Two of these keys line up a dividing head with the slots of a milling table. Each sits in a groove in the sole of the base, 13 mm wide and 3.5 mm deep, over a tapped M5 hole. From there it reaches down into a 14 mm T-slot to DIN 650. The two holes are 80 mm apart along the groove.

The table bolts carry the cut. If they slip, a force of 1,000 N across the work puts up to 1.9 kN sideways on the front key. The head is lifted on and off by hand and stands on its keys when it is off the table, so nothing may project below them. Chips and coolant collect in the slot. We need 3,000 a year.

One key has to fit two widths: 13 mm in the base and 14 mm in the table. I mill it from C45 flat bar with a step, 12.98 mm wide above and 13.98 mm below. The play is then 0.02 mm in the T-slot and another 0.02 mm in the base's groove. With the outer ends of the two keys 100 mm apart, that lets the head swing by up to 0.04 / 100, or about 0.023 degrees.

The key is 20 mm long and 7 mm high. Its narrow part is 3.7 mm high in a groove 3.5 mm deep, so the step stays 0.2 mm clear of the sole and the key seats on the groove's floor. The wide part bears on the slot over 20 x 3.3 mm. At 1.9 kN that is 1,900 / 66 = 29 MPa.

An M5 cap screw holds it. The counterbore is 5 mm deep, which brings the head flush and leaves 2 mm of steel beneath it.

The model, in CadQuery:

```python
"""Table key, drawn upside down: z = 0 is its lower face, the one in the T-slot."""

import cadquery as cq

CLEAR, COUNTERBORE = {4: 4.5, 5: 5.5, 6: 6.6, 10: 11}, {4: 7.5, 5: 9.5}  # holes for ISO metric screws
SNUG = 0.02
TENON_W = 13
TENON_L = 20
TENON_H = 7
TABLE_SLOT = 14
TENON_STEP = 3.3
TENON_SUNK = 5

key = (
    cq.Workplane("XY")
    .rect(TENON_L, TENON_W - SNUG)
    .extrude(-TENON_H)
    .union(cq.Workplane("XY").rect(TENON_L, TABLE_SLOT - SNUG).extrude(-TENON_STEP))
    .faces(">Z")
    .workplane()
    .cboreHole(CLEAR[5], COUNTERBORE[5], TENON_SUNK)
)

result = key
```
